A robot finger's middle link is anodised aluminium and needs a gripping face. Heights are from the link's lower joint axis, y points to the back.

The link's palm side is 16.8 mm wide and slopes at 30° from both flanks, over corners of 4 mm radius, to a round keel of 8 mm radius at y −8.5. At y 4.2 a step leads out to the link's full 18.2 mm. Along the keel the metal runs only from height 10.3 to 15.6 mm. Below, it is cut away toward two round cheeks of 5 mm radius about the axis; above, it is scooped out, higher at the flanks.

The neighbouring links fold to 105° below and 90° above, and pass close to those edges. Screw heads lie in the flanks at height 0 and at 10.6 and 13.8 mm. They should be hidden, but within reach for a repair.

The face presses with 10 N, and with 20 N when a handle hangs in the fingers. It touches hands, tools and packaging indoors. 2,000 a year.

Grip and a clean look over the screws point to one thin skin wrapped round the palm side. Silicone grips well, can be moulded this thin, and comes off with a blade when a screw has to be reached. It is bonded with silicone adhesive over a primer.

The skin is 0.7 mm thick less a 0.03 mm glue gap, so it ends flush with the link's full width at the step. It swells by about 0.1 mm along the keel.

Its outline follows the metal, a little inside the edges, so a folding neighbour doesn't catch it. That sets the height of the upper edge: it lies 0.5 mm below the metal's edge on the keel, and at least about 0.2 mm below it to either side. Only 0.5 mm higher, it would be level with the metal on the keel, and within 5 mm to either side it would overhang the scoop by up to 0.3 mm. On the keel the band is only 3.5 to 4.4 mm tall. At the flanks there is more room: the skin reaches down the cheeks to 3.8 mm below the axis, over the pivot screws, and up to 17.8 mm, over the other four. The upper edge is a round V whose face slopes away outward.

The model, in build123d:

```python
"""Middle pad."""

import math
from build123d import *

FAR = 60
MIDDLE = 25
FIT = 0.03  # the glue gap under the pad
HALF_W = 9.1
SEAM_Y = 4.2
CORE_X, CORE_FRONT, KEEL, FLANK_R, KEEL_R = 8.4, -8.5, 30, 4, 8  # under the pads, two flanks slope to a round keel
PAD_T, PAD_CROWN, MIDDLE_CROWN, PAD_SLOPE = 0.7, 0.6, 0.15, 0.6
MIDDLE_PAD_END = (7.2, 10.7, 17)  # from the upper joint to the pad's end on the flanks and at the point of its V, which keeps inside the scoop's edge, and the V's slope
VEE_R, MIDDLE_PAD_FOOT = 6, [(-12, 12.4), (-7.3, 10.1, 5), (-3.5, 6.4, 3), (-4.1, -3.8, 3.7), (SEAM_Y, -3.8, 3.7)]


def turn(angle):
    return math.cos(math.radians(angle)), math.sin(math.radians(angle))


def outline(points, plane=Plane.XY):
    """A polygon; a third number rounds that corner."""
    with BuildSketch() as sketch:
        Polygon(*[p[:2] for p in points], align=None)
        for u, v, radius in (p for p in points if len(p) > 2):
            fillet(sketch.vertices().sort_by_distance((u, v, 0))[0], radius)
    return plane * sketch.sketch


def mirrored(right):
    return [*right, *[(-p[0], *p[1:]) for p in reversed(right) if p[0]]]


def keel(more=0.0, crown=0.0):
    """The right half of a sleeve's palm side; with more and crown, of the pad on it."""
    (c, s), half, radius = turn(KEEL), CORE_X + more, KEEL_R + more
    point = CORE_FRONT - more - crown - radius * (1 / c - 1)
    return [(0, point, radius), (half, point + half * s / c, FLANK_R + more)]


def level(z, drive=Location()):
    return Plane(drive * Pos(0, 0, z))


END_DRIVE = Pos(0, 0, MIDDLE)


def pad_end(point, slope):
    """What is cut off a pad toward the joint at z = 0: a round V as seen from the palm, whose face slopes away outward."""
    c, s = turn(slope)
    low = -point - VEE_R * (1 / c - 1)
    with BuildPart() as cut:
        vee = outline(mirrored([(0, low, VEE_R), (2 * HALF_W, low + 2 * HALF_W * s / c)]), Plane.XZ.offset(PAD_T + PAD_CROWN - CORE_FRONT))
        extrude(vee, amount=HALF_W, dir=(0, 1, PAD_SLOPE), both=True)
    return cut.part


def link_pad(edge, crown, ends):
    """A soft pad that wraps the palm side of a sleeve, crowned along its length; edge is its outline from the side."""
    foot, top = min(p[1] for p in edge), edge[-1][1]
    section = lambda more, swell, z: outline(mirrored([*keel(more, swell), (CORE_X + more, SEAM_Y + 0.5), (CORE_X + more / 2, SEAM_Y + 3)]), level(z))
    with BuildPart() as pad:
        loft([section(PAD_T, swell, z) for swell, z in ((0, foot - 1), (crown, (foot + top) / 2), (0, top + 1))])
        extrude(section(FIT, 0, 0), amount=FAR, both=True, mode=Mode.SUBTRACT)
        extrude(outline([(y - FIT, *rest) for y, *rest in edge] + [(-12, top)], Plane.YZ), amount=FAR, both=True, mode=Mode.INTERSECT)
        add(ends, mode=Mode.SUBTRACT)
    return pad.part


flanks, *vee = MIDDLE_PAD_END

result = link_pad([*MIDDLE_PAD_FOOT, (SEAM_Y, MIDDLE - flanks)], MIDDLE_CROWN, END_DRIVE * pad_end(*vee))
```
